A touch screen of 166 x 101 x 9 mm and 210 g lies under a bench instrument's cover on a 13 degree slope, its face on a foam gasket; this part clamps it from behind against a finger pressing with up to 20 N. From the centre of the screen's back, with x across, y level toward the higher edge and z up, four M3 threads sit in level bosses that face down, at x = ±60 with y = 61.8, z = 11.7 and with y = -61.6, z = -11.7. A socket 8 mm wide and 12 mm long, 18 mm down the slope from the centre, stands 6 mm off the back and takes its plug from the side. The air is dry, and 1,500 are needed a year.

The part has to bridge a sloping screen and four level bosses, so I bend it from one strip of 1 mm galvanised steel, 140 mm wide and laser cut. The middle follows the 13 degree slope. Two bends, 104 mm apart, bring the flanges back to level. They lie just outside the 101 mm screen, so the flat bears on its whole length.

Each flange is 17 mm long, with 3.6 mm holes 11 mm from the bend, which leaves the M3 screws some play. A finger's 20 N puts 10 N on each flange. At mid-length only the strips beside the window carry it: 10 x 63 / (30 x 1² / 6) = 126 MPa with the finger in the middle. Near the screen's side one strip takes it all: 10 x 63 / (15 x 1² / 6) = 252 MPa if it worked alone, too near this steel's yield to rely on. But the strip would then sag 3 mm, and the stiff screen doesn't follow it: it bears beside the bends, 12.5 mm from the screws, which leaves 10 x 12.5 / (15 x 1² / 6) = 50 MPa. In a corner nearly all 20 N goes to one flange, which makes it 20 x 12.5 / (15 x 1² / 6) = 100 MPa at most, still well below yield.

A window of 110 x 70 mm with 6 mm corners clears the socket, its plug and the lead. It leaves 15 mm of frame at the sides and 17 mm up to each bend.

The model, in build123d:

```python
"""Screen bracket, in the instrument's coordinates: the centre of the screen's back is at (0, 3.0, 195.3)."""

from math import radians, tan
from build123d import *

WALL = 3
STEEL = 1
SLOPE = 13
TOP = (208.3, tan(radians(SLOPE)), 98, -80, 99, 20)
FACE = Plane((0, 0, TOP[0]), x_dir=(1, 0, 0), z_dir=(0, -TOP[1], 1))
SCREEN_T = 9
FOAM_FITTED = 1.35
SCREEN = FACE.offset(-WALL - FOAM_FITTED)
BRACKET_W, BRACKET_BEND, BRACKET_FLANGE, BRACKET_WINDOW, BRACKET_HOLES = 140, 52, 17, (110, 70), (60, 11)
BRACKET = SCREEN.offset(-SCREEN_T - STEEL / 2)
BRACKET_KNEES = [BRACKET.from_local_coords((0, s * BRACKET_BEND)) for s in (-1, 1)]
BRACKET_SCREWS = [k + (i * BRACKET_HOLES[0], j * BRACKET_HOLES[1], STEEL / 2) for j, k in zip((-1, 1), BRACKET_KNEES) for i in (-1, 1)]


def bent(points, thickness, width, inner=STEEL):
    """Sheet along the middle line points (y, z), bent at an inner radius."""
    with BuildPart() as p:
        with BuildSketch(Plane.YZ):
            with BuildLine():
                FilletPolyline(*points, radius=inner + thickness / 2)
            trace(line_width=thickness)
        extrude(amount=width / 2, both=True)
    return p.part


(_, y0, z0), (_, y1, z1) = BRACKET_KNEES
with BuildPart() as p:
    add(bent([(y0 - BRACKET_FLANGE, z0), (y0, z0), (y1, z1), (y1 + BRACKET_FLANGE, z1)], STEEL, BRACKET_W))
    with BuildSketch(BRACKET):
        RectangleRounded(*BRACKET_WINDOW, 6)
    extrude(amount=STEEL, both=True, mode=Mode.SUBTRACT)
    with Locations(*BRACKET_SCREWS):
        Cylinder(1.8, 4 * STEEL, mode=Mode.SUBTRACT)

result = p.part
```
